The left side of a pipetting cabinet needs an outer panel that holds a large window and hides the ends of the cabinet's sheets. Datum: the frame's outer face, with y from the cabinet's front and z from the bench.

- The sheets cover y 0 to 706 and z 40 to 783, with corners of radius 33. They end 1 mm outside the datum face. Screw heads 5.7 across stand 1.65 proud of them, centred 5 mm inboard.
- The door's edge is 26 mm inboard, and must not be touched.
- Window opening: y 54 to 610, z 96 to 646, corners of radius 35. The pane's flange is bonded behind it, 8 mm wide.
- Five pads, 22 across, are bonded inside at (y, z) 110, 757; 540, 757; 110, 70; 590, 70; 30, 400.
- It may stand out 25 mm.
- Indoors, near motor wiring; 150 a year.

A shallow tray of about 722 x 759 mm at 150 a year suits vacuum forming: one mould, and a router for the window and rim. Flame-retardant ABS suits the wiring nearby and bonds well to the pads.

The tray is 40 mm deep. It reaches 25 mm inboard, 1 mm short of the door, and stands 15 mm outside the frame. Its sides lean by 2.6 degrees so that it leaves the mould. With a 4 mm wall and a rim 8 mm outside the sheets, the inside clears the screw heads by 1.3 mm, which is the tightest place. A formed tray of this size can vary by about 1 mm a side: a rim at 7 mm would leave only 0.3 mm, and some panels would then foul the heads.

Outside, a bevel 18.5 wide and 8 deep runs round the face, with 5 mm radii that the hot sheet can follow. The flat inside the bevel still holds every pad. The rim's outer edge is bevelled by 3 mm.

The part in CadQuery (millimetres):

```python
"""Left panel. x = 0 is the rim, 25 mm inboard of the frame's outer face, and the outside is at x = -40; y and z are the cabinet's."""

import math
import cadquery as cq


def middle(span):
    return sum(span) / 2


def grown(span, by):
    return (span[0] - by, span[1] + by)


PANEL_T = 40
BODY_Y, BODY_Z, BODY_R = (0, 706), (40, 783), 33
PANEL_PROUD, PANEL_WALL = 8, 4  # so far out, the rim clears the screw heads even if the formed tray is 1 mm off
PANEL_BEVEL, PANEL_BEVEL_DEEP, PANEL_EDGE_R, PANEL_INNER_BEVEL = 18.5, 8, 5, 3
PANEL_DRAFT = 2.6
WINDOW_Y, WINDOW_Z, WINDOW_R = (54, 610), (96, 646), 35


def field(us, vs, r):
    """A rounded rectangle from edge to edge, as deep as the panel."""
    return (
        cq.Workplane("YZ")
        .center(middle(us), middle(vs))
        .rect(us[1] - us[0], vs[1] - vs[0])
        .extrude(PANEL_T)
        .edges("|X")
        .fillet(r)
    )


def panel_body():
    """The outside of a side panel, bevelled toward +x."""
    core, rim, shoulder = BODY_Z[1] - BODY_R / 2, BODY_Z[1] + PANEL_PROUD, PANEL_T - PANEL_BEVEL_DEEP
    edge = rim - shoulder * math.tan(math.radians(PANEL_DRAFT))
    bevel = [(PANEL_T, edge - PANEL_BEVEL), (shoulder, edge)]
    body = field(grown(BODY_Y, -BODY_R / 2), grown(BODY_Z, -BODY_R / 2), BODY_R / 2)
    outline = [(0, core), (PANEL_T, core), *bevel, (0, rim)]
    section = cq.Wire.makePolygon([cq.Vector(x, middle(BODY_Y), z) for x, z in outline], close=True)
    corners = [v for v in section.Vertices() if v.X > 1 and v.Z > core + 1]
    section = section.fillet2D(PANEL_EDGE_R, corners)
    border = (
        cq.Workplane(obj=section)
        .toPending()
        .sweep(body.faces("<X").val().outerWire(), transition="transformed")
    )
    return body.union(border)


def glazed_shell():
    shell = panel_body().faces("<X").shell(-PANEL_WALL)
    rim_edges = shell.faces("<X").val().outerWire().Edges()
    window = field(WINDOW_Y, WINDOW_Z, WINDOW_R)
    return shell.newObject(rim_edges).chamfer(PANEL_INNER_BEVEL).cut(window)


result = glazed_shell().mirror("YZ")
```
